- Purpose: join a tubular cross shaft to the side plate of a rocking lever in a leg brace, one bolt at each end.
- Side plate: 4 mm aluminium with a 12 mm hole, countersunk at 90° to 16.6 mm on the outside. A thin cover lies over it, so nothing may stand out.
- Shaft end: aluminium, 16 mm outside and bored 12 mm for 8 mm. Behind that it is threaded M12 × 1, to 22 mm from the end face.
- Shear at the plate's inner face: 1.2 kN at peak, reversing, without play.
- Bending at the joint: about 10 N m by estimate. The faces should stay shut at three times that.
- It is tightened from outside with a standard key, and should be light.
- Quantity: 200 a year.

Reversing shear without play calls for a fitted shank, and a joint that stays shut calls for preload. One turned bolt in 42CrMo4 does both.

The 11.98 mm shank ends 12 mm below the head's face, through the plate and 8 mm into the shaft. A 2 mm relief and 10 mm of M12 × 1 thread follow. At the joint face about 56 mm² of steel is left round the key socket, so 1.2 kN gives 21 MPa.

Tightened to 22 N m, the bolt pulls with about 10 kN. The shaft's end ring opens at 10 kN × 3.2 mm = 32 N m, three times the estimated bending. The thinnest section, 10.5 mm outside and 8 mm inside, then carries 10,000 ÷ 36.3 = 275 MPa.

The 90° head is 16 mm across and sits flush. An 8 mm bore right through saves weight, and the 8 mm hexagon is broached 6 mm deep into its mouth.

CAD program (CadQuery, mm):

```python
"""Shaft bolt. A hollow countersunk bolt, flush under the side plate's cover. Its shank fits side plate (CHEEK_X) and shaft and takes the shear;
its 10 kN, from 22 N m, keep the joint shut up to 32 N m, three times the estimated bending.
The head's face lies on z = 0 and the thread points down; the shaft's end face is at z = -4."""

import math
import cadquery as cq

CHEEK_X = (84, 88)
RUN = 0.04
BOLT_D = 12
BOLT_HEAD = (16, 0.3)
BOLT_SEAT = 8
BOLT_RELIEF = (10.5, 2)
BOLT_THREAD = 10
BOLT_KEY = (8, 6)
KEY_PLAY = 0.08


def span(layer):
    return layer[1] - layer[0]


def key_socket(flats, depth):
    """A hexagon key's room."""
    return cq.Workplane("XY").polygon(6, (flats + KEY_PLAY) / math.cos(math.radians(30))).extrude(-depth)


BOLT_SHANK = span(CHEEK_X) + BOLT_SEAT
BOLT_LONG = BOLT_SHANK + BOLT_RELIEF[1] + BOLT_THREAD


def shaft_bolt_profile():
    """(r, z) from the tip to the head's rim, without the thread's relief."""
    r, (head, land) = (BOLT_D - RUN / 2) / 2, BOLT_HEAD
    return [(r - 0.8, -BOLT_LONG), (r, 0.8 - BOLT_LONG), (r, r - head / 2 - land), (head / 2, -land), (head / 2, 0)]


def ring(inside, outside, long):
    return cq.Workplane("XY").circle(outside / 2).circle(inside / 2).extrude(long)


bolt = (
    cq.Workplane("XZ")
    .polyline([(0, -BOLT_LONG), *shaft_bolt_profile(), (0, 0)])
    .close()
    .revolve(360, (0, 0), (0, 1))
    .cut(ring(BOLT_RELIEF[0], BOLT_D + 1, BOLT_RELIEF[1]).translate((0, 0, -BOLT_SHANK - BOLT_RELIEF[1])))
    .faces(">Z")
    .workplane()
    .hole(BOLT_KEY[0])
    .cut(key_socket(*BOLT_KEY))
)

result = bolt
```
